Between a steel cabinet, 320 mm square, and its plastic head runs a visible gap of 19 mm. This part closes the gap and centres the head. In mm, x is from the centreline, y from the cabinet's front face, heights from the steel deck that closes the cabinet.

- Stand on the deck, which is flat to 156.4 from its centre on all sides.
- Head: its rim is 19 up and 314 square inside, narrowing upward by 1° a side. It is lowered from above by hand.
- Four hexagonal pillars, 7 across flats and 120 long, carry the head at x ±142, y 60 and 280. The head's bosses end 123 up. M4 screws from below clamp this part under the pillars.
- Electrics fill the deck between x −133 and 133. An upright socket panel there, outer face at y 310, is already in place when this part goes on.
- Mains inside: flammability class V0.
- 1,500 a year; tooling money is short.

A frame seen from all sides, with a lip to guide the head, is one moulding or many strips of sheet. I mould it in ABS V0. It is shallow and open, with 3 mm walls, 4.7 mm at the lip, and 1° of draft, so a plain two-part tool without slides makes it.

The wall is set back 5.5 mm from the cabinet's face. Its foot then stands about 2 mm inside the edge of the deck's flat.

Along the left and right sides a strip 3 mm thick turns inward, with four 4.5 mm holes for the pillar screws. Its thickness makes up the pillars' 120 mm to the 123 mm that the head needs. Between the strips 272 mm stays open, 3 mm clear of the electrics on each side, and front and back have no strip at all.

The lip is 312.4 mm square and rises 3 mm into the head with about 0.8 mm of play a side. A further 1.5 mm slopes at 45° to lead the head on. Being thicker than the wall, the lip may sink a little in moulding, which only adds to the play.

CAD program (build123d, mm):

```python
"""Band."""

from build123d import *

WIDTH = 320
DEPTH = 320
SHEET = 1.2
ROLL_R = 10
CORNER_R = ROLL_R + SHEET
DECK_Z = 390
HEAD_Z = 409
CLEAR = {3: 3.4, 4: 4.5, 5: 5.5}
WALL = 3
BAND_INSET = 5.5
DRAFT = 1  # the moulded sides lean in toward the foot
BAND_H = HEAD_Z - DECK_Z
BAND_WINDOW, LIP_PLAY, LIP_LEAD = 272, 0.8, 1.5
PILLARS = [(x, y) for x in (-142, 142) for y in (60, 280)]
CUT = Mode.SUBTRACT


def barrel(d, z0, z1, mode=Mode.ADD, at=((0, 0),)):
    with Locations(*[(x, y, (z0 + z1) / 2) for x, y in at]):
        Cylinder(d / 2, z1 - z0, mode=mode)


def band_form(inset, z0, z1):
    with BuildPart() as p:
        with BuildSketch(Plane((0, DEPTH / 2, z1))):
            RectangleRounded(WIDTH - 2 * inset, DEPTH - 2 * inset, CORNER_R + WALL - inset)
        extrude(amount=z0 - z1, taper=DRAFT)
    return p.part


top = BAND_H + WALL + LIP_LEAD
with BuildPart() as p:
    add(band_form(BAND_INSET, 0, BAND_H))
    add(band_form(WALL + LIP_PLAY, BAND_H, BAND_H + WALL))  # lip that centres the head
    extrude(p.faces().sort_by(Axis.Z)[-1], LIP_LEAD, taper=45)
    add(band_form(BAND_INSET + WALL, WALL, top), mode=CUT)
    window = band_form(BAND_INSET + WALL, 0, top) & Box(BAND_WINDOW, 2 * DEPTH, 4 * WALL, mode=Mode.PRIVATE)
    add(window, mode=CUT)
    barrel(CLEAR[4], 0, WALL, CUT, PILLARS)

result = p.part
```
